- **Job:** the male adapter by which a leg's receiver grips and aligns a prosthetic foot.
- **Datum:** top of the flange, on the vertical axis.
- **Receiver, above:** four M8 set screws at 90° press on four flats. The standard asks for 12.5 mm height, 19 mm across the flats at the top, and flats that lean out 15° going up.
- **Aluminium ankle block, below:** bore 22.5 mm across down to 7 mm; then a 16 mm square socket with 4 mm corner radii, a 0.5 mm chamfer round its mouth and its floor at 17.5 mm. An M10 screw comes up through that floor and reaches 10 mm past it.
- **Load:** up to 8.8 kN sideways at half height each step, 18.7 kN once, plus some twist.
- The flats must stand square to the foot within about 1°.
- Wet and salty. The block must carry no standing tension from the fit.
- Quantity: 1,500 a year.

Screw points would dent a soft metal, and the place is wet, so the pyramid is hardened 420 stainless. Salt water left on this steel pits it, so the wearer must rinse it in fresh water and dry it after the sea. It is turned, its four flats and square end are milled, and only the plug is ground after hardening.

The flats run into the flange in a 3.2 mm radius. The neck is narrowest 3.2 mm up, at 14.2 mm across. Even the full moment at the flange, 8.8 kN × 6.25 mm = 55 N m, would give only about 120 MPa there.

The plug is 22.46 mm across and 6.5 mm long. It centres the part and takes the bending with 0.04 mm of play, so the fit does not stretch the aluminium. The square measures 15.85 mm. Its 0.15 mm of play allows for hardening without a second grind and still holds the flats to about 1°. Its end sits on the socket's floor.

The M10 thread is blind and 14.5 mm deep, so the top stays closed.

CAD program (build123d, mm):

```python
"""Pyramid. The plug bears the leg's bending and the square its twist; the bolt holds it down. They slide in wet with a
gap-filling retaining compound, which seals the joint and leaves no standing hoop stress in the aluminium."""

from math import radians, tan
from build123d import *

LEAD_IN = 0.5
PYRAMID_H, PYRAMID_AF, FLAT_ANGLE, FLAT_ROOT_R = 12.5, 19, 15, 3.2
HEAD_D, HEAD_ANGLE, HEAD_EDGE_R, CROWN_R, NECK_R = 23, 14, 2.5, 55, 1.8
PLUG_D, PLUG_L, PLUG_EDGE_R = 22.5, 6.5, 0.4  # its flange runs on as a ground plug in an H7 bore
PLUG_LEAD = 0.6
PLUG_LEAD_ANGLE = 20
KEY_AF, KEY_L, KEY_R, KEY_ROOT_R = 16, 11, 4, 1  # square end: enters first, sets the flats square to the foot
STEM_PLAY = 0.04  # off the ground plug; the anodising takes 0.015 of it, and retaining compound fills the rest
KEY_PLAY = 0.15  # off the square, which stays as hardened and leaves the centring to the plug; filled likewise
CENTRE_THREAD = dict(d=10, tap_l=14.5, drill_d=8.5, drill_l=17)  # in the pyramid
DRILL_POINT, THREAD_SINK = 140, 0.2
KEY_END_Z = -PLUG_L - KEY_L  # on the pyramid


def corner(sketch, x, y):
    return sketch.vertices().sort_by_distance((x, y, 0))[0]


def tapped_hole(d, tap_l, drill_d, drill_l):
    """A blind thread with its countersink and the drill's point, from z = 0 upward."""
    point = drill_d / 2 / tan(radians(DRILL_POINT / 2))
    with BuildPart(mode=Mode.PRIVATE) as hole:
        with BuildSketch(Plane.XZ):
            Polygon((0, 0), (d / 2 + THREAD_SINK, 0), (d / 2, THREAD_SINK), (d / 2, tap_l), (drill_d / 2, tap_l),
                    (drill_d / 2, drill_l), (0, drill_l + point), align=None)
        revolve(axis=Axis.Z)
    return hole.part


def pyramid_section():
    """Half section as turned: crown, cone, neck, and the flange with its plug."""
    neck, plug = HEAD_D / 2 - PYRAMID_H * tan(radians(HEAD_ANGLE)), (PLUG_D - STEM_PLAY) / 2
    with BuildSketch(mode=Mode.PRIVATE) as section:
        Polygon((0, -PLUG_L), (plug - PLUG_LEAD * tan(radians(PLUG_LEAD_ANGLE)), -PLUG_L), (plug, PLUG_LEAD - PLUG_L),
                (plug, 0), (neck, 0), (HEAD_D / 2, PYRAMID_H), (0, PYRAMID_H), align=None)
        with Locations((0, PYRAMID_H - CROWN_R)):
            Circle(CROWN_R, mode=Mode.INTERSECT)
        fillet(corner(section, HEAD_D / 2, PYRAMID_H), HEAD_EDGE_R)
        fillet(corner(section, neck, 0), NECK_R)
        fillet(corner(section, plug, 0), PLUG_EDGE_R)
    return section.sketch


def flat_section():
    """What is milled away for one flat, which runs out on the flange."""
    neck = PYRAMID_AF / 2 - PYRAMID_H * tan(radians(FLAT_ANGLE))
    with BuildSketch(mode=Mode.PRIVATE) as section:
        Polygon((neck, 0), (KEY_AF, 0), (KEY_AF, PYRAMID_H), (PYRAMID_AF / 2, PYRAMID_H), align=None)
        fillet(corner(section, neck, 0), FLAT_ROOT_R)
    return section.sketch


turned, flat, thread = pyramid_section(), flat_section(), tapped_hole(**CENTRE_THREAD)
with BuildPart() as pyramid:
    with BuildSketch(Plane.XZ):
        add(turned)
    revolve(axis=Axis.Z)
    for quarter in range(4):
        with BuildSketch(Plane.XZ.rotated((0, 0, 90 * quarter))):
            add(flat)
        extrude(amount=PLUG_D, both=True, mode=Mode.SUBTRACT)

    with BuildSketch(Plane.XY.offset(-PLUG_L)):
        RectangleRounded(KEY_AF - KEY_PLAY, KEY_AF - KEY_PLAY, KEY_R - KEY_PLAY / 2)
    extrude(amount=-KEY_L)
    fillet(pyramid.edges(Select.LAST).group_by(Axis.Z)[-1], KEY_ROOT_R)
    chamfer(pyramid.edges().group_by(Axis.Z)[0], LEAD_IN)
    with Locations((0, 0, KEY_END_Z)):
        add(thread, mode=Mode.SUBTRACT)

result = pyramid.part
```
